The domed cover on a painting robot's turret has to close air-tight, and I need the seal for its joint. Both faces are flat and milled. The cover's flange is an ellipse with half axes of 218 and 297 mm; its opening has half axes of about 197 and 274, and the turret's opening lies inside that outline. Twelve M5 screws pass through the joint. From the ellipse's centre they stand at x = 211 cos a and y = 290 sin a, with a = 15°, 45°, 75° and so on. Inside there is clean air at 0.05 bar, and some gear grease. Outside there is solvent mist and wash-down to IP65. The cover comes off for service. We build 300 robots a year.

The joint is long and its screws stand 109 to 150 mm apart, so the seal must be soft enough to follow the faces between them. The air adds little: 0.005 N/mm² over an opening of π × 198 × 274 mm² is 850 N, or 71 N a screw.

I cut a flat ring from 1.5 mm NBR sheet, to be squeezed to about 1.25 mm. NBR stands the grease. Strong solvents swell it, but they reach only the outer edge, and the ring is cheap to renew when the cover is off.

The outline lies 0.5 mm inside the flange. The inner edge, with half axes of 198 and 274 mm, follows the cover's opening. The twelve holes are 5.5 mm wide. More than 9 mm of unbroken rubber lies between them and the room, so a leak along a screw doesn't reach it.

CAD program (OpenSCAD, mm):

```openscad
// Turret gasket.

$fn = 96;

GASKET = 1.5;
CLEARANCE = 5.5;  // M5
SEAM = [218, 297];  // half axes of the cover's flange
SEAM_EDGE = 7;
eps = 0.1;

module ellipse(x, y) {
    scale([x, y]) circle(r = 1, $fn = 480);
}

module seam_points() {
    for (k = [0:11]) {
        angle = 15 + 30 * k;
        translate([(SEAM[0] - SEAM_EDGE) * cos(angle), (SEAM[1] - SEAM_EDGE) * sin(angle)])
            children();
    }
}

module turret_gasket() {
    difference() {
        linear_extrude(GASKET)
            difference() {
                ellipse(SEAM[0] - 0.5, SEAM[1] - 0.5);
                ellipse(SEAM[0] - 20, SEAM[1] - 23);
            }
        translate([0, 0, -eps])
            linear_extrude(GASKET + 2 * eps)
                seam_points() circle(d = CLEARANCE);
    }
}

turret_gasket();
```
